Each spraying drone has two small centrifugal pumps for pesticide and liquid fertiliser. This part is the back half of the pump's chamber, next to the motor.

Heights are from the mounting plate, away from the motor. Through an opening in the plate, the motor's flange offers a 22 mm centring hole, from 0.5 to 3.5 mm behind the plate's face. M4 screws at ±34 mm each way pass through cover, body and plate into the motor. The 8 mm shaft needs a lip seal, 16 mm outside and 5 mm wide, fitted from the motor's side. The impeller is 52 mm across and starts at 8 mm. The cover closes the chamber at 20 mm; its rim, 73 mm inside and 4 mm deep, surrounds an O-ring of 68 mm bore and 2 mm cord.

Pressure at the chamber's rim is estimated at 2.5 bar with the outlet shut. If the shaft seal leaks, liquid must not collect against the motor. 2,000 a year.

Glass-filled polypropylene stands the chemicals and stays stiff under pressure. Moulded, it needs no machining.

The chamber has a radius of 32 mm, which leaves 6 mm round the impeller for the flow to gather. Its wall rises from a base 88 mm square and 3 mm thick. Four bosses carry the screws' clamping force: 2.5 bar inside the O-ring lifts the cover with about 1 kN, or 240 N a screw.

At the wall's top, an outer step 1.5 mm deep carries the O-ring inside the cover's rim. The cover squeezes its 2 mm cord by a quarter.

On the motor's side, a spigot of 21.8 mm, 3 mm long, centres the body on the shaft. The seal's seat follows in line with it, 5 mm deep against a shoulder, so chamber and seal share one centre. A groove 3 mm wide and 1 mm deep runs from behind the seal to the lower edge, so that a leak drips out and can be seen.

The seal's shoulder is on its chamber side, while 2.5 bar pushes it toward the motor with up to 38 N. With its press fit alone to hold it, it could slide back 3.5 mm, which would leave only 1.5 mm of it in the seat. The pump's parts list still lacks the remedy, which must be added before the pump is made: a loose stainless steel ring that goes in behind the seal and bears on the floor of the centring hole. It is 15.8 mm outside, 12 mm inside and 3 mm long; the spigot, 16 mm inside at the seal and at least 17.4 mm from 0.7 mm behind it, has room for it. Eight notches, 2 mm wide and 1 mm deep across the end that faces the seal, let a leak through to the groove. With four, up to 1.1 mm of liquid could stand in the ring against the motor; with eight it is under 0.2 mm, however the ring turns. The ring's 0.5 mm of play allows for the tolerances of seal, seat and plate, and still keeps 4.5 mm of the seal in its seat.

The model, in build123d:

```python
"""Pump body."""

from functools import cache
from math import acos, radians, sin, tan
from build123d import *

SIDES = (1, -1)
SEAL_D = 16
SEAL_W = 5
PUMP_SIZE = 88
PUMP_BOLT = 34
PUMP_H = 20
PUMP_ROOM_R = 32
PUMP_WALL = 3
PUMP_SPIGOT = (22, 3)
WEEP = (3, 1)
CUT = Mode.SUBTRACT


def outline(corners):
    """A flat face through corners (x, y) or (x, y, radius)."""
    points, turns = [Vector(c[0], c[1]) for c in corners], []
    for k, corner in enumerate(corners):
        here, radius = points[k], corner[2] if len(corner) > 2 else 0
        back, on = (points[k - 1] - here).normalized(), (points[(k + 1) % len(points)] - here).normalized()
        half = acos(max(-1, min(1, back.dot(on)))) / 2
        leg = radius / tan(half) if radius else 0
        turns.append((here + back * leg, here + (back + on).normalized() * (radius / sin(half) - radius) if radius else None, here + on * leg))
    edges = []
    for (start, middle, end), following in zip(turns, turns[1:] + turns[:1]):
        if middle is not None:
            edges.append(Edge.make_three_point_arc(start, middle, end))
        if (following[0] - end).length > 1e-5:
            edges.append(Edge.make_line(end, following[0]))
    face = Face(Wire(edges))
    return face if face.normal_at().Z > 0 else Face(Wire([e.reversed() for e in edges[::-1]]))


def rectangle(x0, x1, y0, y1, radius=0):
    return [(x0, y0, radius), (x1, y0, radius), (x1, y1, radius), (x0, y1, radius)]


def centred(length, width, radius=0):
    return rectangle(-length / 2, length / 2, -width / 2, width / 2, radius)


def raise_up(corners, z0, z1, draft=0, mode=Mode.ADD, plane=Plane.XY, at=(Location(),)):
    """Extrudes an outline from z0 to z1, once for each place; with draft it narrows on the way."""
    faces = [place * (plane.offset(z0) * outline(corners)) for place in at]
    extrude([face if z1 > z0 else -face for face in faces], abs(z1 - z0), taper=draft, mode=mode)


def spin(profile, mode=Mode.ADD, at=Location()):
    """Revolves corners (radius, z) about the z axis of at."""
    add(at * Solid.revolve(Plane.XZ * outline(profile), 360, Axis.Z), mode=mode)


def post(d, z0, z1, draft=0, mode=Mode.ADD, at=((0, 0),)):
    """Round posts or holes, d across at z0."""
    profile = [(0, z0), (d / 2, z0), (d / 2 - abs(z1 - z0) * tan(radians(draft)), z1), (0, z1)]
    add([Pos(x, y) * Solid.revolve(Plane.XZ * outline(profile), 360, Axis.Z) for x, y in at], mode=mode)


def boss(d, z0, z1, draft, root, at=((0, 0),)):
    """Round posts with a fillet at the root."""
    sign = 1 if z1 > z0 else -1
    profile = [(0, z0 - sign), (d / 2 + root + 0.2, z0 - sign), (d / 2 + root + 0.2, z0), (d / 2, z0, root), (d / 2 - abs(z1 - z0) * tan(radians(draft)), z1), (0, z1)]
    add([Pos(x, y) * Solid.revolve(Plane.XZ * outline(profile), 360, Axis.Z) for x, y in at])


PUMP_BOLTS = [(i * PUMP_BOLT, j * PUMP_BOLT) for i in SIDES for j in SIDES]
RING_R = PUMP_ROOM_R + 3
WEEP_GROOVE = rectangle(-WEEP[0] / 2, WEEP[0] / 2, -PUMP_SIZE / 2 - 1, -SEAL_D / 2 - 0.4)


@cache
def make_pump_body():
    with BuildPart() as body:
        raise_up(centred(PUMP_SIZE, PUMP_SIZE, 9), 0, PUMP_WALL, 1)
        spin([(PUMP_ROOM_R - 3, PUMP_WALL), (PUMP_ROOM_R - 3, 1), (RING_R + 4, 1), (RING_R + 4, PUMP_WALL), (RING_R + 1.2, PUMP_WALL, 1.5), (RING_R + 0.9, PUMP_H - 1.5), (RING_R - 1, PUMP_H - 1.5),
              (RING_R - 1.05, PUMP_H), (PUMP_ROOM_R, PUMP_H), (PUMP_ROOM_R - 0.4, PUMP_WALL, 1.5)])
        boss(10, PUMP_WALL, PUMP_H, 1, 1.5, PUMP_BOLTS)
        boss(SEAL_D + 6, PUMP_WALL, SEAL_W + 2, 1, 1.5)
        # The spigot has room for the loose ring that backs the seal against the motor
        spigot_r, spigot_end = PUMP_SPIGOT[0] / 2 - 0.1, -PUMP_SPIGOT[1]
        spin([(SEAL_D / 2, 0), (spigot_r, 0), (spigot_r, spigot_end + 0.5), (spigot_r - 0.5, spigot_end), (SEAL_D / 2 + 0.8, spigot_end), (SEAL_D / 2 + 0.7, -0.7)])
        raise_up(WEEP_GROOVE, WEEP[1], spigot_end, -1, CUT)
        post(5, PUMP_H, 0, 0.6, CUT, PUMP_BOLTS)
        spin([(0, 0), (SEAL_D / 2, 0), (SEAL_D / 2, SEAL_W), (5, SEAL_W), (5, SEAL_W + 2), (0, SEAL_W + 2)], CUT)
    return body.part


result = make_pump_body()
```
